Two of these fix a battery holder to a plywood plate in a vibrating toy. The buyer does it once, by hand, at home.

- Holder: flat ABS underside, 61 mm long and 33 mm wide. From its centre, four openings begin 12.1 mm to either side and lie between 6 and 20 mm toward each end.
- Plate: laser-cut plywood, slightly uneven. Under each end of the holder there is wood from 15.5 mm off its centre outward.
- Load: holder and cells weigh 55 g, and shaking adds about 0.8 N, reversing 107 times a second. Cells are also pulled out by hand.
- No tools, no drying time, no liquid glue.
- 100,000 a year.

Peel and press is a fixing that a child can do without waiting, so this is double-sided foam tape, cut on its liner with a steel rule. The foam is 1.5 mm thick and follows the unevenness of the plywood.

The size comes from what lies above and below. At 24 mm wide, the pad stays between the openings in the holder's underside, which begin 12.1 mm from its middle. At 14 mm long, set flush with the holder's end, it begins 16.5 mm from the centre and lies wholly on wood.

Each pad sticks on about 335 mm². Weight and shaking together come to about 1.3 N over two pads, or 0.002 MPa, so the hand that pulls out a cell is the real load. Corners of 1 mm radius are less ready to lift than square ones.

CAD program (CadQuery, mm):

```python
"""Tape pad."""

import cadquery as cq

PAD_W, PAD_T = 24, 1.5
PAD_L, PAD_R = 14, 1  # one pad under each end of the tray

result = (
    cq.Workplane("XY")
    .rect(PAD_L, PAD_W)
    .extrude(PAD_T)
    .edges("|Z")
    .fillet(PAD_R)
)
```
